A locksmith reads a car lock's key code from two pointers that sweep over this part. It also shuts their levers into the tool's body. Sizes in mm; x from the tool's nose, y from its centre line.

- Body pocket, 1 deep, to be filled flush: 10.4 wide from x 32.8, 17 wide at x 44.1–48.1, then 12 wide to the body's end at x 50.5, its mouth rounded out to 12.25 over the last 0.4.
- Two soft steel studs of the body, 1.5 across and 1 high, at x 46.1, y ±6.5.
- The levers, 1 thick, slide and swing on the front face. Their pivots stand at y ±2.2 and at seven places, x 33.5 to 48.5, 2.5 apart.
- Each pointer tip is 45.3 from its pivot. The five depths show at y ±6.5 to ±9.7, 0.8 apart.
- Fittings under the levers sweep the space behind x 113.
- A thumb presses the front face with 10 N at x 108.5.
- Damp hands; the marks must not wear off. 2,000 a year.

One flat piece can be both cover and scale. I cut it from 1 mm full-hard 301 stainless sheet, which fills the pocket's depth. The laser engraves the grid and cuts the outline in one program, so the two stay in register.

The tongue follows the pocket with 0.1 mm of gap. Its 1.6 mm holes are countersunk to 2.6 mm on the back, so the studs can be riveted below the surface.

The weak place is the 11.8 mm neck behind the studs: 10 N × 60.5 mm/(11.8 × 1²/6) = 308 MPa, about a third of the sheet's yield.

Behind the body the plate widens to 27 mm and ends at x 111, clear of the levers' fittings. The seven position lines are made of arcs of one radius, the paths of the pointer tips. Five depth lines a side cross them straight and fan out behind. All are 0.2 mm wide and cut 0.3 mm deep, so rubbing levers can't wipe them away.

The model, in CadQuery:

```python
"""Reading plate."""

from math import asin, atan2, cos, degrees, hypot, sin
import cadquery as cq

CORNER_R = 0.8  # inside corners are left round by the cutter
LANE_X, LANE_Y, STEP_R = 32.8, 5.2, 0.5  # lanes in which the arms swing
STUD_X = 46.1
STUD_Y = 6.5
PLATE_X, PLATE_END, PLATE_W, PLATE_T, PLATE_R = 50.9, 111, 27, 1, 2.5
NECK_Y, SEAM = 5.9, 0.1  # the tongue is let into the back of the sleeve, and lies on its rib and ledges
WING, STUD_HOLE, STUD_SINK = 1.9, 1.6, 2.6  # metal round each stud, and its countersunk hole
POSITIONS, PITCH = 7, 2.5
LONG_Y, SHORT_Y = 13, 10.6  # where the position lines end
DEPTHS, DEPTH_X, DEPTH_Y, DEPTH_STEP = 5, (77.3, 94), 6.5, 0.8
LEADER_X, LEADER_FAN = (99, 97), 0.9
LINE_W, LINE_DEPTH = 0.2, 0.3
WAFER_X, CUT_Y = 4, 1.2  # the deepest wafer, and the ledge of a cut-1 wafer at its gate
FULCRUM_X = 33.5
FULCRUM_Y = 2.2
STEM_Y = 1.8
POINTER_X = 45.2
TOUCH = 0.45  # the pointer is set short by what play and bending (0.25 a newton) add at 1.25 N on the knob
POINTER_Y = DEPTH_Y - FULCRUM_Y - (STEM_Y - CUT_Y) * POINTER_X / (FULCRUM_X - WAFER_X) - TOUCH


def both_sides(half):
    """Corners (x, y, radius) about the x axis, from those of the far half, nose first."""
    return [(x, -y, r) for x, y, r in half] + half[::-1]


def plate_outline():
    lane = LANE_Y - SEAM
    wing = [(STUD_X - WING, lane), (STUD_X - WING, STUD_Y + WING), (STUD_X + WING, STUD_Y + WING), (STUD_X + WING, NECK_Y)]
    return both_sides([(LANE_X + SEAM, lane, CORNER_R - SEAM), *[(x, y, STEP_R) for x, y in wing], (PLATE_X, NECK_Y, CORNER_R),
                       (PLATE_X, PLATE_W / 2, PLATE_R), (PLATE_END, PLATE_W / 2, PLATE_R)])


def arc_stroke(x, side, end):
    """A round-ended arc about a fulcrum at x, from the x axis out to y = end."""
    radius, w = hypot(POINTER_X, POINTER_Y), LINE_W / 2
    a, b = asin(-FULCRUM_Y / radius), asin((end - FULCRUM_Y) / radius)
    middle = (a + b) / 2

    def at(r, angle, ahead=0):
        return (x + r * cos(angle) - ahead * sin(angle),
                side * (FULCRUM_Y + r * sin(angle) + ahead * cos(angle)))

    return (
        cq.Workplane("XY", origin=(0, 0, PLATE_T))
        .moveTo(*at(radius - w, a))
        .threePointArc(at(radius - w, middle), at(radius - w, b))
        .threePointArc(at(radius, b, w), at(radius + w, b))
        .threePointArc(at(radius + w, middle), at(radius + w, a))
        .threePointArc(at(radius, a, -w), at(radius - w, a))
        .close()
        .extrude(-LINE_DEPTH)
    )


def line_stroke(start, end):
    """A round-ended straight line."""
    dx, dy = end[0] - start[0], end[1] - start[1]
    return (
        cq.Workplane("XY", origin=(0, 0, PLATE_T))
        .pushPoints([((start[0] + end[0]) / 2, (start[1] + end[1]) / 2)])
        .slot2D(hypot(dx, dy) + LINE_W, LINE_W, degrees(atan2(dy, dx)))
        .extrude(-LINE_DEPTH)
    )


def grid_lines():
    """Position lines are the paths of the pointers; depth lines run along the plate and end in leaders."""
    lines = []
    for i in range(POSITIONS):
        for side, end in zip((1, -1), (LONG_Y, SHORT_Y) if i % 2 else (SHORT_Y, LONG_Y)):
            lines.append(arc_stroke(FULCRUM_X + i * PITCH, side, end))
    for i in range(DEPTHS):
        y = DEPTH_Y + i * DEPTH_STEP
        for side in (1, -1):
            start, bend = [(x, side * y) for x in DEPTH_X]
            leader = (LEADER_X[i % 2], side * (y + (i + 2 - DEPTHS) * LEADER_FAN))
            lines += [line_stroke(start, bend), line_stroke(bend, leader)]
    return lines


corners = plate_outline()
plate = cq.Workplane("XY").polyline([(x, y) for x, y, _ in corners]).close().extrude(PLATE_T)
for x, y, radius in corners:
    plate = plate.edges(cq.selectors.NearestToPointSelector((x, y, PLATE_T / 2))).fillet(radius)

plate = (
    plate.faces("<Z")
    .workplane(origin=(0, 0, 0))
    .pushPoints([(STUD_X, STUD_Y), (STUD_X, -STUD_Y)])
    .cskHole(STUD_HOLE, STUD_SINK, 90)
)

# engraved grid
strokes = [line.val() for line in grid_lines()]
result = cq.Workplane(obj=plate.val().cut(*strokes).clean())
```
